A lower rail along the long side of an inspection table. Datum: the middle of its length and height.

- Ends: it fits between two legs whose facing sides lie at ±405 mm.
- Inner side: two shelf rails, 45 wide and 90 high, butt against it at ±135 mm. They carry a 20 kg controller, up to two thirds of it on this rail.
- Outer side: on one of the two rails, two ties of the same size butt at ±146 mm. They brace a robot's column and push or pull with up to 600 N each.
- All these joints use M8 corner brackets and must be adjustable by some millimetres during assembly. A cable clip also goes on top.
- Hands reach round the ends while the stand is built.
- 200 a year.

Joints on three sides that must slide during assembly call for a slotted profile. I use 45 x 90 extrusion in 6063-T6, sawn to 810 mm and anodised, so the only work on each rail is the cut and its edges.

The rail stands with its 90 mm side upright and matches the height of the shelf rails and ties. Each wide face has two slots for M8 nuts, 22.5 mm above and below the middle, and each narrow face has one. Brackets and the cable clip fit anywhere along them, and no hole has to be placed.

The ties bend the rail across its 45 mm depth: 600 N x 259 mm = 155 Nm. Counting only the outer 4 mm of both wide faces, about 200,000 mm⁴, that gives under 20 MPa.

The ends are plain, as the brackets hold them. Their outer edges are broken by 0.4 mm for the hands that meet them. The two round ports in the section stay untapped.

The model, in CadQuery:

```python
"""Low side rail. It is drawn standing on one end: its length runs along z from 0 to 810, so the brief's datum lies at z = 405, and its height runs along x."""

import cadquery as cq

TAP_DRILL = {2.5: 2.05, 3: 2.5, 4: 3.3, 5: 4.2, 6: 5, 8: 6.8, 12: 10.2}
EDGE_BREAK = 0.4
GRID = 45  # 45 x 90 profile with slots for M8 nuts
HALF = GRID / 2
SLOT = [(5.7, 0), (4.2, 1.5), (4.2, 4), (10, 4), (10, 9), (5.5, 14)]  # half width, depth
TABLE_W = 900


def slot_at(x, face):
    """A slot in the side y = face, which is followed toward -x."""
    return [(x + w, face - deep) for w, deep in SLOT] + [(x - w, face - deep) for w, deep in SLOT[::-1]]


def rail_section():
    """Outline and hollows of the 45 x 90 profile."""
    half = [(y, -x) for x, y in slot_at(0, GRID)] + [(GRID, HALF - 1.5), (GRID - 1.5, HALF)]
    half += slot_at(HALF, HALF) + slot_at(-HALF, HALF) + [(1.5 - GRID, HALF), (-GRID, HALF - 1.5)]
    waist = [(10, 19.5), (10, 12.5), (15, 7), (15, -7), (10, -12.5), (10, -19.5)]
    corners = [[(sx * x, sy * y) for x, y in ((35, 12.5), (42.5, 12.5), (42.5, 20), (35, 20))] for sx in (-1, 1) for sy in (-1, 1)]
    return half + [(-x, -y) for x, y in half], [waist + [(-x, -y) for x, y in waist], *corners]


RAIL_PORTS = [(-HALF, 0), (HALF, 0)]


def rail(length):
    outline, hollows = rail_section()
    profile = cq.Workplane("XY").polyline(outline).close()
    for hollow in hollows:
        profile = profile.polyline(hollow).close()
    profile = profile.pushPoints(RAIL_PORTS).circle(TAP_DRILL[8] / 2).extrude(length)
    return (
        cq.Workplane("XY")
        .box(2 * GRID, GRID, length, centered=(True, True, False))
        .faces("|Z")
        .edges()
        .chamfer(EDGE_BREAK)
        .intersect(profile)
    )


result = rail(TABLE_W - 2 * GRID)
```
